This is the moving beam of a small heat press. A lead screw's nut pushes it down 42 mm with up to 200 N, and four springs pass the force to a hot head below. Origin: screw axis, y to the rear.

- **Columns:** x = ±81 mm. Left bush 16 mm outside; right bush 18 mm, with a 24 x 3 mm flange underneath.
- **Nut, on top:** 10.2 mm spigot, four M3 screws on a 16 mm circle.
- **Springs:** 9.5 mm wide, 20 mm long as fitted, at (±40, ±15), on 1 mm washers on a plate 8 mm below the beam. Shoulder screws, 6 x 25 mm, run from the beam's top to those washers.
- **Switch, rear face:** two M3 screws at x = -21.5 and -2.5, 9 mm up.
- **Live tabs:** x = 21.6 to 34.4, from y = 26.3. Keep 3 mm of air.
- **Room:** 191 mm wide, y = ±29, 30 mm high.

It runs up to 60 K warmer than the columns' base. 800 yearly.

Heat matters more here than force. Over the 162 mm between the columns, 60 K lengthens aluminium by 162 x 60 x 0.000023 = 0.22 mm, and two fixed bushes would bind. The left bush is therefore pressed into a 16 mm bore, while the right one sits in a slot of 18.8 x 18.2 mm and can shift 0.4 mm each way. A rebate 3.2 mm deep takes its flange, and two M3 threads beside it take screws with washers that keep it in.

The shoulder screws set the thickness: 25 + 1 - 8 = 18 mm. The springs need pockets 20 + 1 - 8 = 13 mm deep, which leaves 5 mm under the screw heads. Bending at the nut is low: 100 N x 40 mm / (31.6 x 18² / 6) = 2.3 MPa.

A scallop in the rear edge gives the live tabs 3.8 mm of air. A straight edge would leave 2.3 mm.

I mill it from 6061-T6, since it has pockets and a rebate underneath and close bush seats. It is anodised.

CAD program (build123d, mm):

```python
"""Crosshead."""

from build123d import *

SWITCH_HOLES = 19
FLOAT = 8
COLUMN_X = 81
BUSH_D = 16
FLOATING_OD = 18
FLOATING_FLANGE = 24
FLOATING_T = 3
BUSH_FLOAT, BUSH_PLAY = 0.4, 0.2  # the right bush, which is sold oversize, shifts along x as the crosshead warms
BUSH_SEAT, REBATE, REBATE_R = (FLOATING_OD + 2 * BUSH_FLOAT, FLOATING_OD + BUSH_PLAY), (40, FLOATING_FLANGE + 0.5, FLOATING_T + BUSH_PLAY), 7.5
REBATE_AT, KEEPERS = (COLUMN_X - FLOATING_FLANGE / 2 - 1 + REBATE[0] / 2, 0), [(COLUMN_X, s * 15) for s in (-1, 1)]
HEATER_X = 28
CUT_OUT_AT = (HEATER_X, 29.5)
SEAT_T = 1
CROSSHEAD = (186, 48, 18)
SPRINGS = (80, 30)
SPRING_L = 20
SHOULDER_BORE = 6.5
NUT_BORE = 10.4
NUT_HOLES = 16
POCKET_D, POCKET_DEEP, SCALLOP_D, SCALLOP_AT = 11, SEAT_T + SPRING_L - FLOAT, 26, (CUT_OUT_AT[0], 33)
VANE_X = -12
PITCH = {3: 0.5, 4: 0.7, 5: 0.8, 6: 1}
LOW = (Align.CENTER, Align.CENTER, Align.MIN)


def grid(pitches, at=(0, 0)):
    return [(at[0] + i * pitches[0] / 2, at[1] + j * pitches[1] / 2) for i in (-1, 1) for j in (-1, 1)]


def pair(pitch, at=(0, 0)):
    return [(at[0] + i * pitch / 2, at[1]) for i in (-1, 1)]


def tapped(size, depth):
    """A blind metric thread at each current location, drilled two pitches deeper."""
    CounterBoreHole((size - PITCH[size]) / 2, size / 2, depth, depth + 2 * PITCH[size])


with BuildPart() as crosshead:
    Box(*CROSSHEAD, align=LOW)
    Hole(NUT_BORE / 2)
    with Locations((0, 0, CROSSHEAD[2])), PolarLocations(NUT_HOLES / 2, 4):
        tapped(3, 8)
    with Locations((-COLUMN_X, 0)):
        Hole(BUSH_D / 2)
    with BuildSketch():  # long seat for the floating bush, and a rebate for its flange
        with Locations((COLUMN_X, 0)):
            SlotOverall(*BUSH_SEAT)
    extrude(amount=CROSSHEAD[2], mode=Mode.SUBTRACT)
    with BuildSketch():
        with Locations(REBATE_AT):
            RectangleRounded(*REBATE[:2], REBATE_R)
    extrude(amount=REBATE[2], mode=Mode.SUBTRACT)
    with Locations([Location((*p, 0), (180, 0, 0)) for p in KEEPERS]):
        tapped(3, 7)
    with Locations(SCALLOP_AT):  # keeps 3.8 mm of air to the live tabs
        Hole(SCALLOP_D / 2)
    with Locations([Location((x, y, 0), (180, 0, 0)) for x, y in grid(SPRINGS)]):
        CounterBoreHole(SHOULDER_BORE / 2, POCKET_D / 2, POCKET_DEEP)
    with Locations([Location((x, CROSSHEAD[1] / 2, CROSSHEAD[2] / 2), (-90, 0, 0)) for x, _ in pair(SWITCH_HOLES, (VANE_X, 0))]):
        tapped(3, 4.5)

result = crosshead.part
```
